Cables run down both sides of a scrubber's steering column, close to an open chain and gears. Design the cover that keeps them apart.

Datum: the steering shaft's axis and the deck's top. A gear of 46 mm radius sits on the axis and a pinion of 24 mm radius 66 mm to its left, both between 114 and 144 mm up. The chain leaves to the rear through a window in a wall 142 mm behind the axis. The cables keep at least 105 mm from the centre. Rubber grommets in the deck, 2 mm high, start 87 mm from it. A shelf closes the top at 154 mm. Two lugs with M8 threads, 60 mm left and right and 25 mm up, have their front faces 59 mm ahead of the axis; a body skin stands 94 mm ahead, against a 6 mm plate that is welded to the deck's front edge and rises 8 mm over its top. The cover goes on last, from the front, and comes off for chain service. 800 a year.

It only has to hold cables off, so 1.5 mm S235 is enough, laser-cut, folded and powder-coated. A U that opens to the rear slides over the finished drive from the front and lies against the two lugs. Two M8 screws through 9 mm holes hold it.

The pinion sets the width. It reaches 90 mm from the centre. The inside of the wall is at 92.5 mm and the outside at 94 mm, which leaves 11 mm to the cables. The front corners are bevelled by two 45° bends each.

The sides stop 5 mm short of the rear wall, so the cover seats on the lugs first. In height it runs from 9 mm over the deck, clear of the grommets' rims and 1 mm over the front plate that it slides across, to 3 mm under the shelf.

The part in FreeCAD (millimetres):

```python
"""Chain guard, in the machine's coordinates: the steering shaft's axis is at x = 0, y = 190,
and the deck's top at z = 266. +x is left, +y is to the rear."""

import math
import FreeCAD as App
import Part
from FreeCAD import Vector

DECK_TOP = 266
CLEAR = {3: 3.4, 4: 4.5, 5: 5.5, 6: 6.6, 8: 9, 10: 11}  # ISO 273 medium
LUG_EYE = 25
COLUMN_BACK = 335
COLUMN_T = 3
SHELF_TOP, SHELF_T = 425, 5
CASE_HALF = 94
CASE_FRONT = 131
CASE_BEVEL = 16
CASE_T = 1.5


def mirrored(corners):
    return [(-x, y) for x, y in reversed(corners)]


def prism(half, low, high, radius):
    """Symmetric block from half its outline, with the bevels' upright edges rounded."""
    points = [Vector(x, y, low) for x, y in mirrored(half) + half]
    block = Part.Face(Part.makePolygon(points + points[:1])).extrude(Vector(0, 0, high - low))
    back = max(y for x, y in half)
    bends = [e for e in block.Edges
             if low + 1 < e.CenterOfMass.z < high - 1 and e.CenterOfMass.y < back - 1]
    return block.makeFillet(radius, bends)


CASE_LUGS = [(side * 60, DECK_TOP + LUG_EYE) for side in (1, -1)]
CHAIN_GUARD_HALF = [
    (CASE_HALF - CASE_BEVEL, CASE_FRONT - CASE_T),
    (CASE_HALF, CASE_FRONT - CASE_T + CASE_BEVEL),
    (CASE_HALF, COLUMN_BACK - COLUMN_T - 5),
]
BEND_R = 4.5  # outside

# The sheet's inner face, open to the rear
shift = CASE_T * math.tan(math.radians(45 / 2))
inner_half = [
    (CASE_HALF - CASE_BEVEL - shift, CASE_FRONT),
    (CASE_HALF - CASE_T, CASE_FRONT - CASE_T + CASE_BEVEL + shift),
    (CASE_HALF - CASE_T, COLUMN_BACK - COLUMN_T),
]

low, high = DECK_TOP + 9, SHELF_TOP - SHELF_T - 3
guard = prism(CHAIN_GUARD_HALF, low, high, BEND_R)
guard = guard.cut(prism(inner_half, low - 1, high + 1, BEND_R - CASE_T))

for x, z in CASE_LUGS:
    guard = guard.cut(Part.makeCylinder(CLEAR[8] / 2, CASE_T + 2, Vector(x, CASE_FRONT - CASE_T - 1, z), Vector(0, 1, 0)))

result = guard
Part.show(result)
```
